Two small motors lie crosswise in a robot's forearm, one facing each side, and each drives the wrist by a belt. Both need the same mount, so we want 2,000 a year.

Work from the motor's axis on the forearm's side face, x along the forearm. M3 threads, 7 mm deep, stand at (±14, ±27). Between them the motor's bay is open to ±22.5 in height, and to ±30.5 over the middle 18 mm. The motor hangs on the inner side, and goes in from outside together with its mount: 40 mm square, 30 mm pilot 2.5 mm high, two M4 screws through its flange at opposite corners on a 46 mm circle.

The belt pulls along x with up to 60 N, 12 mm outside the face, and is tensioned by moving the motor 1.5 mm each way. The other motor's tail, 32 mm across, comes out 42 mm to one side. A cover's walls stand at ±33 in height. Beside the motor farther from the wrist, two of the cover's screw bosses, 10.8 mm across, stand 28 mm from the axis on the side away from the wrist, at ±20 in height.

The mount bridges the bay and hangs the motor from its inner side. I use a flat plate, 40 × 64 × 5 mm, laser cut from S235 and zinc plated.

Its height is fixed closely. It must reach the threads at ±27 with metal beyond them, and the cover leaves ±33, so ±32 it is. In length, 20 mm from the axis leaves 6 mm to the other motor's tail, and still 3 mm with both motors slid fully toward each other.

The cover's bosses set the length, at the motor farther from the wrist. Slid back 1.5 mm to tighten the belt, the plate reaches 21.5 mm from the axis, and the bosses begin at 22.6 mm, so it clears them by 1.1 mm. A plate 43 mm long would reach 23 mm and foul them by 0.4 mm. The 40 mm still leave 2.7 mm of metal beyond the slots, and 1.7 mm beyond the motor's threads, where an M4 nut has 1.5 mm at its flats.

Four slots, 3.6 mm wide, give the 1.5 mm of belt adjustment each way. A 7 mm washer on each carries the screw head across the slot.

The motor's screws come from inside, so the plate itself is tapped M4, and 5 mm of steel gives more than a full diameter of thread. The 30.3 mm hole takes the pilot. The slots are symmetrical and the two threads lie opposite each other, so one plate serves both motors.

The part in build123d (millimetres):

```python
"""Wrist motor plate."""

import math
from dataclasses import dataclass
from build123d import *

CLEAR = {3: 3.4, 4: 4.5, 5: 5.5, 6: 6.6, 8: 9}
CENTRE = [(0, 0)]


def polar(radius, angle, centre=(0, 0)):
    return centre[0] + radius * math.cos(math.radians(angle)), centre[1] + radius * math.sin(math.radians(angle))


def ring(circle, count, start=0, centre=(0, 0)):
    return [polar(circle / 2, start + 360 * k / count, centre) for k in range(count)]


def pairs(*points):
    """Each point, and its mirror image about the first coordinate's axis."""
    return [(u, side * v) for u, v in points for side in (1, -1)]


@dataclass(frozen=True, eq=False)
class Motor:
    """An AC servo motor: flange face on z = 0, shaft along +z, sockets toward +x."""

    frame: float
    flange: float
    pilot: float
    circle: float
    screw: int
    shaft: float
    reach: float
    rotor: float
    stator: float
    brake: float
    encoder: float

    @property
    def bolts(self):
        return ring(self.circle, 4 if self.frame > 40 else 2, 45)

    @property
    def length(self):
        return self.stator + self.brake + self.encoder


def rounded(u0, u1, v0, v1, r):
    """The chain of circles of a rectangle with round corners."""
    return [(u1 - r, v0 + r, r), (u1 - r, v1 - r, r), (u0 + r, v1 - r, r), (u0 + r, v0 + r, r)]


MOTOR_50 = Motor(40, 5, 30, 46, 4, 8, 17, 20, 40, 24, 28)
MOTOR_PLATE = 5  # thickness of the plates that slide to tension the belts
WRIST_PLATE_RIM, WRIST_PLATE_SLOTS = rounded(-20, 20, -32, 32, 4), pairs((14, 27), (-14, 27))  # slid back, it clears the cover's bosses
WRIST_PLATE_BOLTS = ring(MOTOR_50.circle, 2, -45)


def tangents(circles):
    """The straight runs of a belt laid anticlockwise round (u, v, radius); a negative radius is hollow."""
    runs = []
    for (u0, v0, r0), (u1, v1, r1) in zip(circles, circles[1:] + circles[:1]):
        normal = math.degrees(math.atan2(v1 - v0, u1 - u0) - math.acos((r0 - r1) / math.hypot(u1 - u0, v1 - v0)))
        runs.append((polar(r0, normal, (u0, v0)), polar(r1, normal, (u1, v1))))
    return runs


def outline(circles):
    """The face inside a chain of circles and their tangents."""
    runs, edges = tangents(circles), []
    for (a, b), (c, _) in zip(runs, runs[1:] + runs[:1]):
        edges += [Edge.make_line(a, b), Edge.make_tangent_arc(b, Vector(b) - Vector(a), c)]
    return Face(Wire(edges))


def flat_piece(rim, thickness, holes=(), windows=()):
    """A flat piece on z = 0. holes: (diameter, points); windows: outlines."""
    with BuildPart() as piece:
        with BuildSketch():
            add(outline(rim)) if len(rim) > 1 else Circle(rim[0][2])
            for window in windows:
                add(outline(window), mode=Mode.SUBTRACT)
            for d, points in holes:
                with Locations(*points):
                    Circle(d / 2, mode=Mode.SUBTRACT)
        extrude(amount=thickness)
    return piece.part


motor = MOTOR_50
rim = WRIST_PLATE_RIM
slots = WRIST_PLATE_SLOTS
screw = 3
angle = 0
bolts = WRIST_PLATE_BOLTS

slots = [[(*polar(way, angle, at), CLEAR[screw] / 2 + 0.1) for way in (-1.5, 1.5)] for at in slots]

result = flat_piece(rim, MOTOR_PLATE, [(motor.pilot + 0.3, CENTRE), (motor.screw, bolts or motor.bolts)], slots)
```
